This is the rotating body of a field robot's wheel hub, 80 a year, which turns in rain and mud between two fork legs 180 mm apart and encloses a fixed motor housing 63 mm in diameter that sheds its heat outward. Taking the inner leg's face as zero, end covers with 2 mm rims sit against the tube's ends at 4 and 176 mm; each has a 65.75 mm spigot, then a 64.5 mm land with an O-ring 18.5 mm from its leg, and three radial M4 screws 13 mm from its leg. The land of the cover at 4 mm ends at 21.5 mm; that of the drive cover, at 176 mm, reaches in to 137 mm, where it holds a bearing. A wheel disc with a 75.5 mm bore must pass over the tube and its screw heads to a flange welded on near the middle, and the drive brings 30 N·m through one cover's screws.

I start from the motor: a 64 mm bore leaves 0.5 mm of air round its housing, a short way for the heat. Outside, 70 mm lets the M4 button heads, 2.2 high, pass the disc's bore. That leaves a 3 mm wall in 304 stainless, 172 mm long, faced and bored on the lathe.

The ends are stepped for the O-rings. A ring pushed past sharp screw holes would be cut, so each mouth is 65.8 mm wide until beyond the holes. It then narrows by a short ramp to the 64.6 mm sealing seat.

Three 4.5 mm holes at each end take the screws. At 30 N·m each screw carries 30 / 0.0329 / 3 = 304 N at the spigot's face, or 36 MPa on the 2.1 mm wall at the mouth. The tube is polished after the flange is welded on.

The part in CadQuery (millimetres):

```python
"""Hub tube."""

import cadquery as cq

BAY = 180  # clear width between the fork legs
HUB_D = 70
HUB_BORE = 64
HUB_SEAT = 64.6
HUB_END = 4
HUB_SCREW_Z = 13
HUB_MOUTH, MOUTH_RAMP = 65.8, (15.6, 17.2)  # wider than the O-ring until it has passed the screw holes
HUB_BEARING = (17, 35, 10)
BEARING_Z = 10
CAN_END = 98
REDUCER_L = 46
SUPPORT_BEARING = (40, 52, 7)  # in the drive cover's inner end: the long seat reaches in past it
SUPPORT_Z = CAN_END + REDUCER_L - SUPPORT_BEARING[2]
CLEAR = {2.5: 2.9, 3: 3.4, 4: 4.5, 5: 5.5, 6: 6.6}

COVER_DEEP = BEARING_Z + HUB_BEARING[2]
MOUTH_CHAMFER = 0.3
MOUTH = [
    (HUB_MOUTH + 2 * MOUTH_CHAMFER, HUB_END),
    (HUB_MOUTH, HUB_END + MOUTH_CHAMFER),
    (HUB_MOUTH, MOUTH_RAMP[0]),
    (HUB_SEAT, MOUTH_RAMP[1]),
]
# (diameter, z): up the inside, down the outside
HUB_TUBE = (
    MOUTH
    + [
        (HUB_SEAT, COVER_DEEP + 3),
        (HUB_BORE, COVER_DEEP + 3.3),
        (HUB_BORE, SUPPORT_Z - 1.3),
        (HUB_SEAT, SUPPORT_Z - 1),
    ]
    + [(d, BAY - z) for d, z in MOUTH[::-1]]
    + [(HUB_D, BAY - HUB_END), (HUB_D, HUB_END)]
)
RADIAL = (30, 150, 270)
SCREW_DEPTH = 4

tube = (
    cq.Workplane("XZ")
    .polyline([(d / 2, z) for d, z in HUB_TUBE])
    .close()
    .revolve(360, (0, 0, 0), (0, 1, 0))
)

# one radial clearance hole at each end, repeated around the tube
drills = (
    cq.Workplane("YZ", origin=(HUB_D / 2 - SCREW_DEPTH, 0, 0))
    .pushPoints([(0, HUB_SCREW_Z), (0, BAY - HUB_SCREW_Z)])
    .circle(CLEAR[4] / 2)
    .extrude(SCREW_DEPTH + 1)
)
for angle in RADIAL:
    tube = tube.cut(drills.rotate((0, 0, 0), (0, 0, 1), angle))

result = tube
```
